One arm of a geared gripper turns on a fixed pivot under a 2 mm aluminium plate, and this part is that pivot. The plate has a 5 mm reamed hole. An M4 screw with a serrated head comes down through it, but a flange overhead leaves no room for a driver, so the joint has to be tightened from below before the arm goes on. The arm is 2 mm thick with a 6 mm reamed bore, countersunk 0.3 mm deep at the top, and a 20 mm hub, and its upper face must run 3 mm below the plate. A washer and lock nut on the same screw keep the arm up without clamping it. The arm swings 78° back and forth, indoors, with up to about 425 N sideways in a jam. The build is 2,400 a year.

Since the screw can't be turned, the bush has to be the nut. It is tapped M4 right through and has a hexagonal collar, 12 mm across flats, for a socket spanner from below. Turning it from hexagon bar gives those flats for nothing, and C360 brass cuts cleanly and runs well against the arm.

The collar is 3 mm thick, which sets the arm's height, and its lower face is the arm's upper thrust face. Above it a 4.97 mm pilot locates in the plate. At 1.8 mm long it ends inside the 2 mm sheet, so the screw's head pulls on the plate and clamps the collar tight.

Below, a 5.97 mm journal carries the arm with 0.03 mm of play. Its 0.2 mm chamfer and the arm's countersink leave 1.4 mm of its length bearing; 425 N on 5.97 x 1.4 mm is 51 MPa, far below the brass's yield. The journal is 0.1 mm shorter than the arm is thick, so the washer meets the arm and the nut can be backed off from there.

The model, in CadQuery:

```python
"""Idler bush. A socket spanner drives it from below; the hexagon is the idler's upper thrust face.

Drawn upside down: z = 0 is the plate's underside, and +Z points down to the arm.
"""

import math

import cadquery as cq

PLATE_T = 2  # bracket, arms and links
M4 = 4
PIVOT_PLAY = 0.03
BROKEN_EDGE = 0.2
SERVO_UP = 10
SERVO_EAR_T = 2.5
SERVO_COLLAR_H = 1.6
SPLINE_H = 3.8
EYELET_FLANGE_T = 0.5
HORN_WEB = 1.6
HORN_SPACER_L = 3
STANDOFF_L = 12
HUB_BORE = 6
HEX_CORNERS = 0.59
SERVO_Z = STANDOFF_L + EYELET_FLANGE_T + SERVO_EAR_T
HORN_Z = SERVO_Z - SERVO_UP - SERVO_COLLAR_H - SPLINE_H - HORN_WEB
ARM_TOP = HORN_Z - HORN_SPACER_L
COLLAR_L = -PLATE_T - ARM_TOP
IDLER_COLLAR_AF, IDLER_COLLAR_CHAMFER, IDLER_SEAT = 12, 0.5, 5
PILOT_L, JOURNAL_L = PLATE_T - 0.2, PLATE_T - 0.1  # both end inside their sheet


def hexagon_bar(across_flats, length, edge):
    """A hexagon whose corners are turned off at both ends."""
    across_corners = across_flats / math.cos(math.pi / 6)
    hexagon = cq.Workplane("XY").polygon(6, across_corners).extrude(length)
    return (
        cq.Workplane("XY")
        .circle(HEX_CORNERS * across_flats)
        .extrude(length)
        .edges("%CIRCLE")
        .chamfer(edge)
        .intersect(hexagon)
    )


collar = hexagon_bar(IDLER_COLLAR_AF, COLLAR_L, IDLER_COLLAR_CHAMFER)
seat = IDLER_SEAT
bore = HUB_BORE
screw = M4

pilot = cq.Workplane("XY").circle((seat - PIVOT_PLAY) / 2).extrude(-PILOT_L)
journal = (
    cq.Workplane("XY", origin=(0, 0, COLLAR_L))
    .circle((bore - PIVOT_PLAY) / 2)
    .extrude(JOURNAL_L)
)

bush = (
    collar.union(pilot)
    .union(journal)
    .faces("<Z or >Z")
    .edges()
    .chamfer(BROKEN_EDGE)
    .faces(">Z")
    .workplane(origin=(0, 0, 0))
    .hole(screw)
)

result = bush
```
